On a pallet gripper, this piece is the long middle of a link that makes two hook shafts turn together. At each end it takes a male M12 rod end with 33 mm of thread and its eye 54 mm from the thread's tip, plus a 6 mm lock nut, and the two eyes must stand 1,146 mm apart with a few millimetres of adjustment. It pushes and pulls with up to 2.6 kN, passes through slots 24 mm wide in the frame, works in dust, and is needed 12 times a year.

A link this long fails by buckling, so I need stiffness inside a 24 mm slot. Stainless tube of 16 × 3 mm has a second moment of 2,726 mm⁴. Over 1,146 mm it buckles at π² × 193,000 × 2,726 / 1,146² = 3.95 kN, which is 1.5 times the load. It leaves 4 mm on each side of the slot.

The 10 mm bore is opened to 10.2 mm at the ends and tapped M12, so no end plugs or welds are needed. The thread still leaves 2 mm of wall, and 2,600 / 88 mm² is 30 MPa.

Sawn to 1,074 mm, the tube takes 18 mm of each rod end. The threads are 25 mm deep, which leaves 7 mm for adjustment at each end, and 304 needs no coating against the dust and damp.

The model, in CadQuery:

```python
"""Link tube."""

import cadquery as cq

PITCH = {4: 0.7, 5: 0.8, 6: 1, 8: 1.25, 10: 1.5, 12: 1.75}
LINK_D, LINK_WALL, LINK_L, LINK_THREAD = 16, 3, 1074, 25
ROD_END_D = 12  # DIN ISO 12240-4 K

depth = LINK_THREAD + 3 * PITCH[ROD_END_D]
core = ROD_END_D - PITCH[ROD_END_D]

# Tapped hole with its core drilling and drill point, going up from z = 0
tapped = (
    cq.Workplane("XZ")
    .polyline([
        (0, 0),
        (ROD_END_D / 2, 0),
        (ROD_END_D / 2, LINK_THREAD),
        (core / 2, LINK_THREAD),
        (core / 2, depth),
        (0, depth + 0.3 * core),
    ])
    .close()
    .revolve(360, (0, 0), (0, 1))
)

tube = (
    cq.Workplane("XY")
    .circle(LINK_D / 2)
    .circle(LINK_D / 2 - LINK_WALL)
    .extrude(LINK_L)
    .cut(tapped)
    .cut(tapped.mirror("XY", (0, 0, LINK_L / 2)))
)

result = tube
```
